- Holds a welding torch's cable beside a robot's upper arm, so that its pull doesn't pass further along.
- The arm is an aluminium tube, Ø110 with a 4 mm wall, which may be tapped.
- The cable runs parallel to the tube, 120 mm from its axis. It sits in a slit rubber sleeve, Ø20 × 28 between Ø22 rims.
- The torch is already on the cable, so the cable is laid in sideways. A removable half closes over it on the plane 120 mm from the tube's axis, with two M3 screws 26.5 mm apart.
- Pull: 50 N in any direction, many times a minute.
- Spatter, dust; no sharp edges towards the cable.
- Two on each arm, 1,200 a year.

The cable stands 65 mm off the tube, so the clip is a slim stem with half a clamp at its end. It is milled from 6061 flat bar and anodised; bent sheet would need a separate seat for the rubber.

The stem is 16 × 14 mm, and its foot is hollowed to the tube's radius. At the tube a 50 N pull gives 50 × 65 = 3.3 N m, or about 6 MPa. One M4 × 40 screw runs down the stem into the tube wall. Its head is sunk 29 mm below the split face and so lies under the rubber, where it can't touch the cable and can't be undone with the cable in place.

The clamp is 28 mm long, the full length of the rubber, though the stem is only 14 mm thick; the rest hangs down on one side. Ears 35 mm wide carry the two M3 threads, 6 mm deep, clear of the Ø20 seat.

CAD program (FreeCAD, mm):

```python
"""Hose clip."""

import FreeCAD as App
import Part
from FreeCAD import Vector

UPPER_D = 110
CLIP_REACH = 120
CLIP_SEAT = 91
CLIP_STEM_W = 16
CLIP_STEM_H = 14
CLIP_D = 26
CLIP_W = 35
CLIP_EAR = 7
CLIP_PITCH = 26.5
LINER_D = 20
LINER_L = 28
PITCH = {2: 0.4, 2.5: 0.45, 3: 0.5, 4: 0.7, 5: 0.8, 6: 1, 8: 1.25, 10: 1.5, 12: 1.75}
CLEAR = {2: 2.4, 2.5: 2.9, 3: 3.4, 4: 4.5, 5: 5.5, 6: 6.6, 8: 9, 10: 11, 12: 13.5}
HEAD = {2: 3.8, 2.5: 4.5, 3: 5.5, 4: 7, 5: 8.5, 6: 10, 8: 13, 10: 16, 12: 18}


def fillet_corner(shape, x, y, radius):
    """Round the upright edges at (x, y) and (x, -y)."""
    edges = [
        e for e in shape.Edges
        if abs(e.CenterOfMass.x - x) < 0.01
        and abs(abs(e.CenterOfMass.y) - y) < 0.01
        and abs(e.CenterOfMass.z) < 0.01
        and e.BoundBox.ZLength > CLIP_STEM_H - 0.01
    ]
    return shape.makeFillet(radius, edges)


def drilled(shape, at, d, depth):
    """A hole from the end face of the clip, along -x."""
    return shape.cut(Part.makeCylinder(d / 2, depth, at, Vector(-1, 0, 0)))


def tapped(shape, at, m, depth):
    """A blind thread, with the tap drill three pitches deeper."""
    shape = drilled(shape, at, m, depth)
    return drilled(shape, at, core_d(m), depth + 3 * PITCH[m])


def core_d(m):
    return round(m - PITCH[m] + 0.001, 2 if m <= 3 else 1)


def counterbored(shape, at, m, sink, depth):
    shape = drilled(shape, at, HEAD[m] + 1, sink)
    return drilled(shape, at, CLEAR[m], depth)


def clip_jaw(shape, x):
    """Half of the round clamp that hangs under a clip's stem, with its seat for the liner."""
    bottom = Vector(x, 0, CLIP_STEM_H / 2 - LINER_L)
    shape = shape.fuse(half_barrel().translated(bottom)).removeSplitter()
    return shape.cut(Part.makeCylinder(LINER_D / 2, LINER_L, bottom))


def half_barrel():
    barrel = Part.makeCylinder(CLIP_D / 2, LINER_L, Vector(0, 0, 0), Vector(0, 0, 1), 180)
    return barrel.rotated(Vector(0, 0, 0), Vector(0, 0, 1), 90)


neck_x = CLIP_REACH - CLIP_D / 2 - 2
ear_x = CLIP_REACH - CLIP_EAR - 2
half = [(0, CLIP_STEM_W / 2), (neck_x, CLIP_STEM_W / 2), (ear_x, CLIP_W / 2), (CLIP_REACH, CLIP_W / 2)]
points = [Vector(x, y, -CLIP_STEM_H / 2) for x, y in [(x, -y) for x, y in half] + half[::-1]]
part = Part.Face(Part.makePolygon(points + points[:1])).extrude(Vector(0, 0, CLIP_STEM_H))
part = fillet_corner(part, neck_x, CLIP_STEM_W / 2, 7.5)
part = fillet_corner(part, ear_x, CLIP_W / 2, 2)

# The seam of the cylinder is turned away from the clip
upper = Part.makeCylinder(UPPER_D / 2, CLIP_STEM_H, Vector(0, 0, -CLIP_STEM_H / 2))
part = part.cut(upper.rotated(Vector(0, 0, 0), Vector(0, 0, 1), 180))

part = clip_jaw(part, CLIP_REACH)
part = counterbored(part, Vector(CLIP_REACH, 0, 0), 4, CLIP_REACH - CLIP_SEAT, CLIP_REACH)
for end in (-1, 1):
    part = tapped(part, Vector(CLIP_REACH, end * CLIP_PITCH / 2, 0), 3, 6)

result = part.removeSplitter()
Part.show(result)
```
